A box-stacking machine stands on a welded stand with four corner legs. Design the leg. Heights are from the floor.

- Below it is a foot plate, top at 10 mm. Above it is a 20 mm thick cap, top at 953 mm, with a through thread M20 on the leg's axis for a levelling stud.
- Two rails, 60 mm square, meet it at right angles with their axes at 225 mm.
- Diagonal braces, 30 mm square, meet the same two sides, their axes at heights between 279 and 898 mm.
- Load: 7 kN straight down, with the machine rocking on two legs.
- Indoors, damp and dusty.
- 100 a year.

The leg is a strut with flat sides to weld to, so I saw it from square hollow section in S235 and paint it with the stand.

The length follows from the neighbours: 953 − 20 − 10 = 923 mm, with square ends.

The rails set the width. A 70 mm side leaves 5 mm beside a 60 mm rail, so the weld still lands on the leg, at the start of its rounded corner. The wall is 4 mm. That gives about 1,015 mm² of steel, so 7 kN presses it with 7 MPa. It would yield only at about 240 kN, so strength doesn't decide the size.

There are no holes. The hole through the cap vents the tube during welding, and rails and braces are simply butted against the sides.

The part in build123d (millimetres):

```python
"""Leg, lying along x. The origin is its middle, which stands 471.5 mm above the floor."""

from functools import cache
from math import radians, tan
from build123d import *

PLATE = 10
VENT_D = 6  # not used on the leg, which is vented through its cap
LEG_W = 70
LEG_WALL = 4
STAND_TOP = 953
CAP_T = 20
LEG_L = STAND_TOP - CAP_T - PLATE


def square_tube(width, wall, length, start=0, end=0, vent=True):
    """A hollow section along x, its ends bevelled by start and end."""
    with BuildPart() as part:
        with BuildSketch(Plane.YZ):
            RectangleRounded(width, width, 2 * wall)
            RectangleRounded(width - 2 * wall, width - 2 * wall, wall, mode=Mode.SUBTRACT)
        extrude(amount=length / 2 + width, both=True)
        for way, bevel in ((-1, start), (1, end)):
            split(bisect_by=Plane((way * length / 2, 0, 0), z_dir=(-way, 0, way * tan(radians(bevel)))), keep=Keep.TOP)
        if vent:
            with Locations((length / 4, 0, -width / 2)):
                Cylinder(VENT_D / 2, 3 * wall, mode=Mode.SUBTRACT)
    return part.part


@cache
def make_leg():
    return square_tube(LEG_W, LEG_WALL, LEG_L, vent=False)


result = make_leg()
```
